This screw turns a small gear's rotation into the push that moves a robot thumb. It must hold its load with the motor off. Each hand has two; make 2,000 a year.

Positions run from the rear face of a guide bearing, 3 mm bore and 3 mm wide, toward the nut:
- a gear at −2.9 to −0.1, bore 3.03 mm with a flat 0.25 mm deep;
- disc springs, a thrust bearing of 3 mm bore and a shim, ending at 8.3;
- a case step at 8.0, bored 8.2 mm, in a recess of 9.2 mm. It must stop the screw once the springs have given 0.3 mm;
- a washer of 3.7 mm bore at 9.55, which takes any pull;
- a bronze nut, No. 6-32, whose rear face travels from 10.05 to 21.05.

The push reaches 271 N and the torque 87 mN m. The guide bearing must take no thrust. It runs greased.

Everything hangs on one collar, so the screw is turned from a single bar. The collar is 9 mm across and 1.2 mm thick, from 8.3 to 9.5. Its rear face loads the thrust bearing. As it is wider than the 8.2 mm bore, it lands on the case step after 0.3 mm and spares the balls. Its front face meets the washer when the load pulls.

The journal is ground to 2.99 mm and slides in the guide bearing, so thrust cannot leak into it. It runs back to −2.9, with a flat 0.25 mm deep for the gear, which slides on and is bonded without pressing.

A 2.45 mm relief lets the threading tool run out. It is the weakest place, at 271 / 4.7 = 58 MPa in push and about 30 MPa in torsion. The screw ends at 26.7 with a 0.4 mm chamfer, so the nut keeps about 5.2 mm of full thread at full reach. Its 0.794 mm lead makes an angle under 5°, which should lock against greased bronze. Stainless 420 at 50 HRC resists wear against bronze.

CAD program (OpenSCAD, mm):

```openscad
// Thumb lead screw.

$fn = 96;

SCREW_D = 3.5;
BEARING_W = 3;
JOURNAL_D = 2.99;  // ground h6; it slides in the 683's bore, so that the thrust goes to the disc springs
DISC_H = 0.7;
THRUST_W = 3.5;
COLLAR_D = 9;
COLLAR_L = 1.2;
SHIM_T = 0.3;
DISC_AT = BEARING_W + 0.1;  // levels from the ball bearing's rear face
THRUST_AT = DISC_AT + 2 * DISC_H;
SHIM_AT = THRUST_AT + THRUST_W;
COLLAR_AT = SHIM_AT + SHIM_T;
WASHER_AT = COLLAR_AT + COLLAR_L;
SCREW_TIP = 26.7;
RELIEF_D = 2.45;
RELIEF_L = 1.2;
GEAR_L = 2.8;
SHAFT_FLAT = 0.25;
GEAR_Z = 7.5;
FOLD_BEARING_Z = 10.4;
eps = 0.01;

module block(x0, x1, y0, y1, z0, z1) {
    translate([x0, y0, z0])
        cube([x1 - x0, y1 - y0, z1 - z0]);
}

// Journal, collar, relief and thread. Levels from the ball bearing.
module lead_screw(rear) {
    journal = JOURNAL_D / 2;
    thread = SCREW_D / 2;
    start = WASHER_AT + RELIEF_L;
    rotate_extrude()
        polygon([
            [0, rear],
            [journal - 0.2, rear],
            [journal, rear + 0.2],
            [journal, COLLAR_AT],
            [COLLAR_D / 2, COLLAR_AT],
            [COLLAR_D / 2, WASHER_AT],
            [RELIEF_D / 2, WASHER_AT],
            [RELIEF_D / 2, start],
            [thread, start],
            [thread, SCREW_TIP - 0.4],
            [thread - 0.4, SCREW_TIP],
            [0, SCREW_TIP]
        ]);
}

rear = GEAR_Z - FOLD_BEARING_Z;

difference() {
    lead_screw(rear);
    block(-2, 2, JOURNAL_D / 2 - SHAFT_FLAT, 2, rear - eps, rear + GEAR_L);  // the gear seats on the flat's end
}
```
